A pulley or pinion on a motor's 19 mm shaft end is drawn up by an M6 screw, at about 9 kN, and needs a square, hard face to stop against in the plane of the motor's mounting face. Behind that plane the shaft measures 20.01 mm, and 5.7 mm back lies the inner ring of a ball bearing, 28.6 mm across, which rests on a collar of the shaft and so can take the thrust. The part turns with the shaft inside a fixed hole of 27.6 mm, which has no other seal. The bearing is fitted from this side first. 12,000 a year.

The bearing has to pass over this place, so the shoulder can't be part of the shaft. It becomes a separate ring, pressed on after the bearing.

Its length is the whole distance, 5.7 mm, so that thrust goes straight through to the inner ring. At 27 mm outside it stays within the inner ring's face, and leaves only 0.3 mm to the fixed hole, which keeps coarse dirt out without rubbing.

The bore is 19.97 mm, 0.04 under the shaft, and holds the ring in place when no hub is fitted. All edges have a 0.4 mm chamfer, which starts the ring on the shaft. About 200 mm² of flat face remains, so 9 kN presses with 45 MPa, which C45 takes without hardening. I turn it from tube, which wastes less than bar, and oil it against rust.

The model, in CadQuery:

```python
"""Shoulder ring."""

import cadquery as cq

FRONT_BEARING = (20, 47, 14, 28.6)
SEAT_OVER = 0.01  # the shaft's k5 journal, over its nominal 20
WAVE_AT = 3.5
WAVE_H = 2.2
FRONT_BEARING_AT = WAVE_AT + WAVE_H
SHOULDER_D, SHOULDER_EDGE, SHOULDER_PRESS = 27, 0.4, 0.04  # a hub is drawn against this ring, which bears through the inner ring on the collar
SHOULDER_BORE = FRONT_BEARING[0] + SEAT_OVER - SHOULDER_PRESS


bore = SHOULDER_BORE
outside = SHOULDER_D
length = FRONT_BEARING_AT
edge = SHOULDER_EDGE

ring = (
    cq.Workplane("XY")
    .circle(outside / 2)
    .circle(bore / 2)
    .extrude(length)
    .edges("%CIRCLE")
    .chamfer(edge)
)

result = ring
```
